This cover stays on the robot arm and carries the whole gripper, under 0.5 kg. Datum: centre of the gripper's top disc (110 mm across), on which the housing stands.

- Disc: M3 threads at radius 40 (60°, 120°, 240°, 300°); 3 mm dowels at radius 40 (20°, 160°).
- Inside: a plate 61.4 mm across; a motor 12 × 10 mm on the axis, up to 78 mm, with leads 12.5 mm off it.
- At 90°: a connector panel 22 mm wide and 26 mm high, 29.5 mm out, with its socket reaching 39 mm.
- Above: a coupling disc 63 mm across, its underside at 68 mm, to be centred. M3 screws come down through it at radius 27 (20°, 110°, 200°, 290°). A 6 mm dowel at radius 25 (0°) reaches 5 mm below it.
- The arm's M6 screws, heads 10 mm, go up from inside at radius 25 (45°, 135°, 225°, 315°).

No wire may end in it. 20 a year.

A tube of 67 mm outside and 62 mm inside clears the plate by 0.3 mm all round and leaves a 2.5 mm wall, ample for this weight. I print it in PETG standing on its foot.

Near the top a ledge carries the coupling. Its underside grows out of the wall at 45°, so it prints without sagging and is about 9 mm thick where the M3 inserts sit. Its 40 mm opening passes the motor and leads. Four 11.4 mm holes let the M6 heads through. A bored rim, 63.06 mm across and 3 mm deep, centres the coupling.

The foot is 92 mm across and 4 mm thick, so its screws stand outside the tube where a key reaches them. A notch 22.6 mm wide fits over the connector panel. With the two dowels it allows one position only, and the socket stays with the gripper.

The coupling's seat and its dowel hole are cut in one set-up. A jig that locates on both places the foot's dowel holes.

The part in CadQuery (millimetres):

```python
"""Housing. No wire ends in it. The gripper is parted from the arm at its foot, where two dowels and the socket's panel allow one place only."""

import math
import cadquery as cq

LEAD_IN = 0.4  # chamfer of mouths and ends that go together
PLATE_D = 61.4
DOWEL_ANGLES = (20, 160)
DOWEL_SLIP = 3.05
INSERT_D = 4
M3_HOLE = 3.6
PANEL_Y = 29.5
PANEL_W = 22
PANEL_H = 26
SOCKET_FRONT = 9.5
HOUSING_D, HOUSING_BORE = 67, 62  # the arm's M6 screws go in through it
FOOT_D, FOOT_T, FOOT_R, FOOT_BLEND = 92, 4, 40, 1.2
FOOT_ANGLES = (60, 120, 240, 300)
COLLAR_Z, COLLAR_H = 68, 3  # the ledge, and the bored rim that centres the coupling
COLLAR_BORE, COLLAR_LIP = 40, 2  # inside the ledge, which runs out into the wall at 45 degrees
COLLAR_R, COLLAR_ANGLES = 27, (20, 110, 200, 290)  # four screws draw the coupling down on inserts
BOLT_WAY = 11.4  # through the ledge
COUPLING_D = 63
COUPLING_PLAY = 0.06
FLANGE_PCD = 50
FLANGE_ANGLES = (45, 135, 225, 315)
FLANGE_DOWEL_SLIP = 6.05


def polar(radius, angle):
    return radius * math.cos(math.radians(angle)), radius * math.sin(math.radians(angle))


def ring(radius, angles):
    return [polar(radius, a) for a in angles]


seat_r, top, play = (COUPLING_D + COUPLING_PLAY) / 2, COLLAR_Z + COLLAR_H, (HOUSING_BORE - PLATE_D) / 2
profile = [
    (HOUSING_BORE / 2 + LEAD_IN, 0), (FOOT_D / 2 - LEAD_IN, 0), (FOOT_D / 2, LEAD_IN), (FOOT_D / 2, FOOT_T),
    (HOUSING_D / 2 + FOOT_BLEND, FOOT_T), (HOUSING_D / 2, FOOT_T + FOOT_BLEND), (HOUSING_D / 2, top),
    (seat_r + LEAD_IN, top), (seat_r, top - LEAD_IN), (seat_r, COLLAR_Z), (COLLAR_BORE / 2, COLLAR_Z), (COLLAR_BORE / 2, COLLAR_Z - COLLAR_LIP),
    (HOUSING_BORE / 2, COLLAR_Z - COLLAR_LIP - (HOUSING_BORE - COLLAR_BORE) / 2), (HOUSING_BORE / 2, LEAD_IN),
]
panel = cq.Workplane("XY").box(PANEL_W + 2 * play, PANEL_Y + SOCKET_FRONT + 1, PANEL_H + play, centered=(True, False, False))

housing = cq.Workplane("XZ").polyline(profile).close().revolve(360, (0, 0, 0), (0, 1, 0)).cut(panel)
housing = (
    housing.faces("<Z").workplane(origin=(0, 0, 0))
    .pushPoints([(x, -y) for x, y in ring(FOOT_R, DOWEL_ANGLES)])  # y is reversed, seen from below
    .cskHole(DOWEL_SLIP, DOWEL_SLIP + 2 * LEAD_IN, 90)
)
housing = (
    housing.copyWorkplane(cq.Workplane("XY", origin=(0, 0, COLLAR_Z)))
    .pushPoints(ring(FOOT_R, FOOT_ANGLES)).hole(M3_HOLE)
    .pushPoints(ring(FLANGE_PCD / 2, FLANGE_ANGLES)).hole(BOLT_WAY)
    .pushPoints(ring(COLLAR_R, COLLAR_ANGLES)).hole(INSERT_D)
    .pushPoints([(FLANGE_PCD / 2, 0)]).cskHole(FLANGE_DOWEL_SLIP, FLANGE_DOWEL_SLIP + 2 * LEAD_IN, 90)
)

result = housing
```
